A belt runs in an open pocket in the side of the robot's forearm, and this part closes it. Datum: the wrist's bend axis, x toward the elbow, z up. The side face is 418 mm long, from x −52 to 366, with a flat rim at least 9 mm wide all round. M4 threads stand in the rim at (−46, 12), (−24, −41), (55, −32.5), (170, −6.5), (302, −3.5), (357, −7), (358.5, 76.5), (255, 86.5), (150, 66.5), (40, 46) and (−27.5, 38). A rubber gasket, 0.8 mm when tight, lies between. The highest moving thing, a screw on the belt's pulley, stands 5 mm proud of the rim. The forearm works close to clamps and parts, so keep it low, with nothing standing out to catch. Spatter and knocks from outside. 2,000 a year.

At 2,000 a year a die pays for a light shell with eleven screw holes, since the holes, bosses and recesses come with the shot. A380 flows well at a 3 mm wall, and metal stands spatter.

The cover is 8 mm high. Its room is 5 mm deep, and with the gasket that puts its inner face 5.8 mm from the rim, 0.8 mm clear of the turning screw. All side walls have 3° of draft so that it leaves the die. The eleven screw holes have 3° too, from 4.5 mm under the head to 4.8 mm at the gasket: straight ones would drag on their core pins.

Screw heads must not catch on the work. Each sits in a notch that opens to the cover's edge, on 3.2 mm of metal. An M4 head is 4 mm high, so it ends 0.8 mm below the outer face. Since the notches are open outward and upward, the die needs no slides. Inside, a 12 mm boss round each hole carries the load straight to the gasket.

The model, in build123d:

```python
"""Near cover. The origin lies 640 mm from the wrist's bend axis, toward the elbow. The forearm's rim is at y = -76.5, and the cover's outside faces -y."""

import math
from typing import NamedTuple
from build123d import *

class Seat(NamedTuple):
    """A stepped bore that opens toward way: (diameter, depth under level) for each step. Those in fits are H7, with a lead-in; those in eased have only the lead-in. Each step widens by draft degrees a side on its way down."""
    way: str
    level: float
    at: tuple
    steps: tuple
    fits: tuple = ()
    over: float = 6
    eased: tuple = ()
    draft: float = 0


class Bolts(NamedTuple):
    """Screws across the joint face at level. Their heads or washers bear grip further toward way, in counterbores sunk deep."""
    way: str
    level: float
    points: list
    size: int
    length: int
    grip: float
    sunk: float = 0
    head: str = "Cap"
    washer: bool = False


def oblong(u0, u1, v0, v1, radius=0):
    return [(u0, v0, radius), (u1, v0, radius), (u1, v1, radius), (u0, v1, radius)]


DRAFT = 1.2
DIE_DRAFT = 3
LEAD_IN = 0.5
GASKET = 0.8
CLEARANCE = {3: 3.4, 4: 4.5, 5: 5.5, 6: 6.6, 8: 9, 10: 11, 16: 18}
COUNTERBORE = {3: 6.5, 4: 8, 5: 10, 6: 11, 8: 15, 10: 18, 16: 33}
WASHER = {5: (5.3, 10, 1), 6: (6.4, 12, 1.6), 8: (8.4, 16, 1.6), 10: (10.5, 20, 2), 16: (17, 30, 3)}  # ISO 7089
FOREARM_SIDE = [(-692, -70, 51), (-588, -38, 150), (-368, 12, 55), (-326, -17, 26), (-274, -17, 22), (-274, 85, 18), (-385, 93, 220), (-590, 50, 150), (-692, 52, 51)]
NEAR_FACE = -76.5
SIDE_COVER, SIDE_COVER_WALL, SIDE_COVER_RIM = 8, 3, 3.5
SCREW_NOTCH = oblong(-4.2, 8, -4.2, 4.2, 4)
SIDE_SCREWS = [(-686, 12), (-664, -41), (-585, -32.5), (-470, -6.5), (-338, -3.5), (-283, -7), (-281.5, 76.5), (-385, 86.5), (-490, 66.5), (-600, 46), (-667.5, 38)]
NEAR_COVER_BOLTS = Bolts("-Y", NEAR_FACE, SIDE_SCREWS, 4, 10, 4)


def point(way, level, u=0, v=0):
    """A point at level on the axis of way; u and v lie on the other two axes, in the order x, y, z."""
    return Vector({"X": (level, u, v), "Y": (u, level, v), "Z": (u, v, level)}[way[1]])


def sign(way):
    return 1 if way[0] == "+" else -1


def plane(way, level, at=(0, 0)):
    return Plane(point(way, level, *at), x_dir=point(way, 0, 1, 0), z_dir=point(way, sign(way)))


def corner_turns(corners):
    """For each corner: its place, the directions in and out, the angle turned to the left, and its radius."""
    for before, (u, v, radius), after in zip(corners[-1:] + corners[:-1], corners, corners[1:] + corners[:1]):
        here = Vector(u, v)
        come, go = (here - Vector(*before[:2])).normalized(), (Vector(*after[:2]) - here).normalized()
        yield here, come, go, math.atan2(come.cross(go).Z, come.dot(go)), radius


def corner_arcs(corners):
    """Start, middle, end and signed radius of the arc at each corner."""
    arcs = []
    for here, come, go, turn, radius in corner_turns(corners):
        run = radius * math.tan(abs(turn) / 2)
        middle = here + (go - come).normalized() * radius * (1 / math.cos(turn / 2) - 1)
        arcs.append((here - come * run, middle, here + go * run, math.copysign(radius, turn)))
    return arcs


def inset(corners, by, least=1):
    """An anticlockwise outline moved inward."""
    moved = []
    for here, come, go, turn, radius in corner_turns(corners):
        place = here + Vector(-(come + go).Y, (come + go).X).normalized() * by / math.cos(turn / 2)
        moved.append((place.X, place.Y, max(radius - by * math.copysign(1, turn), least)))
    return moved


def outline(corners, way, level, flowing=False):
    """A closed wire through rounded corners; flowing draws them as cubics, for a loft."""
    arcs = [[point(way, level, p.X, p.Y) for p in arc[:3]] for arc in corner_arcs(corners)]
    edges = []
    for corner, (start, middle, end), following in zip(corners, arcs, arcs[1:] + arcs[:1]):
        if corner[2] and flowing:
            tip, chord = point(way, level, *corner[:2]), (start + end) / 2
            pull = 4 / 3 * (middle - chord).length / (tip - chord).length
            edges.append(Edge.make_bezier(start, start + (tip - start) * pull, end + (tip - end) * pull, end))
        elif corner[2]:
            edges.append(Edge.make_three_point_arc(start, middle, end))
        edges.append(Edge.make_line(end, following[0]))
    return Wire(edges)


def drafted(corners, axis, start, end, edge=0, parting=None, draft=DRAFT):
    """A cast prism that is widest at the parting (at start, if none is given), with its free ends rounded by edge."""
    wide = start if parting is None else parting
    levels = sorted({start, wide, end})
    solid = Solid.make_loft([outline(inset(corners, abs(level - wide) * math.tan(math.radians(draft))), "+" + axis, level) for level in levels], ruled=True)
    return round_ends(solid, axis, [level for level in levels if level != wide], edge) if edge else solid


def round_ends(solid, axis, levels, radius):
    return solid.fillet(radius, [e for level in levels for e in solid.edges().filter_by_position({"X": Axis.X, "Y": Axis.Y, "Z": Axis.Z}[axis], level - 0.01, level + 0.01)])


def revolved(profile, at):
    section = Face(outline([(p[0] / 2, p[1], p[2] if len(p) > 2 else 0) for p in profile], "+Y", 0))
    return Solid.revolve(section, 360, Axis.Z).moved(at.location)


def seat_profile(seat):
    profile, top = [(0, seat.over)], seat.over
    for diameter, depth in seat.steps:
        mouth = min(top, 0)
        if diameter in seat.fits + seat.eased:
            profile += [(diameter + 2 * LEAD_IN, top)] * (top > mouth) + [(diameter + 2 * LEAD_IN, mouth), (diameter, mouth - LEAD_IN)]
        else:
            profile.append((diameter, top))
        profile.append((diameter + 2 * (depth + mouth) * math.tan(math.radians(seat.draft)), -depth))
        top = -depth
    return profile + [(0, top)]


def bore(*seats):
    add([revolved(seat_profile(seat), plane(seat.way, seat.level, seat.at)) for seat in seats], mode=Mode.SUBTRACT)


def counterbore(bolts):
    return WASHER[bolts.size][1] + 1 if bolts.washer else COUNTERBORE[bolts.size]


def clear(*sets, draft=0):
    def steps(b):
        return ((counterbore(b), b.sunk),) * bool(b.sunk) + ((CLEARANCE[b.size], b.sunk + b.grip + 0.2),)
    bore(*[Seat(b.way, b.level + sign(b.way) * (b.grip + b.sunk), at, steps(b), over=0.01, draft=draft) for b in sets for at in b.points])


def side_cover_room(bolts):
    """The room for the belt in a side cover, between the bosses of its screws."""
    rim, deep = bolts.level + sign(bolts.way) * GASKET, SIDE_COVER - SIDE_COVER_WALL
    room = drafted(inset(FOREARM_SIDE, SIDE_COVER_RIM), "Y", rim, rim + sign(bolts.way) * deep, 1.5, draft=DIE_DRAFT)
    return room - [revolved([(0, -1), (12, -1), (13, deep + 1), (0, deep + 1)], plane(bolts.way, rim, at)) for at in bolts.points]


bolts = NEAR_COVER_BOLTS

rim, seat = (bolts.level + sign(bolts.way) * out for out in (GASKET, bolts.grip))
edge, notch = outline(FOREARM_SIDE, "+Y", 0), drafted(SCREW_NOTCH, "Y", rim + sign(bolts.way) * (SIDE_COVER + 1), seat, draft=DIE_DRAFT)
with BuildPart() as cover:
    add(drafted(FOREARM_SIDE, "Y", rim, rim + sign(bolts.way) * SIDE_COVER, 3, draft=DIE_DRAFT))
    add(side_cover_room(bolts), mode=Mode.SUBTRACT)
    for screw in (point("+Y", 0, *at) for at in bolts.points):
        outward = edge.closest_points(screw)[0] - screw
        add(notch.moved(Pos(screw) * Rot(0, -math.degrees(math.atan2(outward.Z, outward.X)), 0)), mode=Mode.SUBTRACT)
    clear(bolts, draft=DIE_DRAFT)  # cast holes, widest at the gasket, where their core pins draw out

result = cover.part
```
